- Closes the open end of a pallet truck's fork and holds the photocell that looks ahead of the tip.
- The fork is a steel channel, open below, with 5 mm walls: 175 mm wide inside, inner corners of 10 mm radius, flanks reaching 44 mm below the fork's top face at the tip, where their lower corners are rounded to 8 mm radius.
- The photocell has an M18 × 1 barrel, 46 mm long, and a lock nut 24 mm across flats. Its lead arrives in the channel's outer top corner, 76 mm from the middle.
- Nothing may stand proud of the fork's end or hang below its flanks.
- The tip bumps pallets at up to 0.3 m/s; the truck weighs 460 kg.
- 600 a year.

The tip takes knocks, so the end is closed with a welded plate, not a screwed cap. I use 8 mm S355, laser-cut to the channel's inside: 175 mm wide, 34 mm high, upper corners rounded to 10 mm. The flanks' rounded corners reach only 37 mm down at the end face: a square plate that ended 1 mm short of the flanks' full depth would hang 6 mm below them there, and its edge could catch on a board. So the lower edge ends 39 mm below the fork's top, and a 3 mm bevel brings it up to 36 mm at the end face. Both faces are bevelled, before welding, because the other fork takes the same plate turned over.

Eight millimetres also gives the photocell seven turns of its M18 × 1 thread. The sensor screws into the plate, is set just behind the outer face and is locked by its nut from inside.

The nut measures 27.7 mm over its corners and has only 39 mm of height to turn in, from the channel's top wall to the flanks' lower edge. So the hole sits near mid-height, 25 mm below the fork's top, which leaves 5 mm below the nut and 6 mm above. The nut overlaps the inner bevel by 3 mm at most and bears on the flat face all round the thread. Sideways it is 55 mm off the middle, close to the lead's corner, with 19 mm left between nut and flank. The thread is cut after welding.

CAD program (FreeCAD, mm):

```python
"""Tip plate."""

import FreeCAD as App
import Part
from FreeCAD import Vector

FORK_W = 185
FORK_T = 5
FORK_R = 10
TIP_WALL = 44
TIP_T = 8
TIP_BEVEL = 3  # on both faces, as the other fork takes the plate turned over
FORK_IN = FORK_W / 2 - FORK_T
TIP_SENSOR = (55, 25)

plate = Part.makeBox(2 * FORK_IN, TIP_WALL - 5 - FORK_T, TIP_T, Vector(-FORK_IN, -TIP_WALL + 5, 0))
corners = [e for e in plate.Edges
           if e.BoundBox.ZLength > TIP_T / 2 and e.CenterOfMass.y > -FORK_T - 0.1]
plate = plate.makeFillet(FORK_R, corners)
plate = plate.cut(Part.makeCylinder(18 / 2, TIP_T, Vector(TIP_SENSOR[0], -TIP_SENSOR[1], 0)))

bevelled = [e for e in plate.Edges
            if e.BoundBox.XLength > FORK_IN and e.CenterOfMass.y < -TIP_WALL + 5 + 0.1]
plate = plate.makeChamfer(TIP_BEVEL, bevelled)  # keeps the lower edge within the flanks' rounded corners

result = plate
Part.show(result)
```
